A catamaran's roof frame stands on eight feet, four on each plastic hull. Under the deck, below each foot, a hidden part must receive the bolts.

- Datum: centre of the foot; x forward.
- From above come four M8 screws at (±42, ±40) mm and two 10 mm dowels at (±42, 0). No one can hold a nut below.
- A 6 mm bulkhead stands under the centre, across the boat. An upright aluminium plate, 4 mm thick and 110 mm wide, is bonded to its forward or aft face and must be joined permanently to this part, to lead the load down.
- At the stern the transom stands 59 mm aft of the centre.
- Load at a foot: 3.7 kN up or down from wind on the mast, and up to 5.5 kN sideways.
- Damp, salty air.
- 96 a year.

With no access from below, the part itself has to hold the threads. A 10 mm plate of 6061-T6 gives each M8 a thread 1.25 diameters long. The foot's 3.7 kN is under 1 kN for each screw.

The outline is 104 x 110 mm. That leaves 10 mm from the screws' and dowels' centres to the fore and aft edges, and 7 mm to the transom at the stern. Across the boat it is as wide as the upright plate, so the weld between them can run the full 110 mm. The hole pattern is symmetrical, so the same piece serves whether the upright is ahead of the bulkhead or behind it.

Four 24 mm holes between the fasteners and the weld line take out about 49 g of 309 g. Their place follows from the weld: the upright's free face is 7 mm from the centre, and the fillet has a 4 mm leg. With the holes' centres 21 mm fore and aft of the centre, the holes would begin at 9 mm and the fillet would break into two of them, over about 13 mm each. So the centres lie at 25 mm and the holes begin at 13 mm. That gives the fillet 6 mm and leaves 6 mm of metal beside the dowels. The outline is laser cut and the M8 holes are drilled and tapped in a jig. The dowel holes are reamed together with the foot, once the hull is aligned. Anodising follows the welding.

The part in FreeCAD (millimetres):

```python
"""Deck insert."""

import FreeCAD as App
import Part
from FreeCAD import Vector

SIDES = (-1, 1)


def corners(x, y, centre=(0, 0)):
    return [(centre[0] + i * x, centre[1] + j * y) for i in SIDES for j in SIDES]


FOOT_BOLTS = (42, 40)
FOOT_DOWEL = (10, 22)
INSERT = (104, 110, 10)
DOWEL_SPOTS = [(s * FOOT_BOLTS[0], 0) for s in SIDES]  # reamed through foot and insert together, once the hull is lined up
# Threads stand at their major diameter.
INSERT_HOLES = [(*at, 8) for at in corners(*FOOT_BOLTS)] + [(*at, FOOT_DOWEL[0]) for at in DOWEL_SPOTS]


def flat_plate(size, cut_outs=(), corner=6):
    """A plate with round corners; cut_outs are (x, y, d)."""
    length, width, thick = size
    plate = Part.makeBox(length, width, thick, Vector(-length / 2, -width / 2, 0))
    upright_edges = [e for e in plate.Edges if e.BoundBox.ZLength > thick / 2]
    plate = plate.makeFillet(corner, upright_edges)
    return plate.cut([Part.makeCylinder(d / 2, thick + 2, Vector(x, y, -1)) for x, y, d in cut_outs])


def make_deck_insert():
    cut_outs = [(*at, 24) for at in corners(25, 16)]  # the holes keep clear of the upright's weld
    return flat_plate(INSERT, cut_outs + INSERT_HOLES)


result = make_deck_insert()
Part.show(result)
```
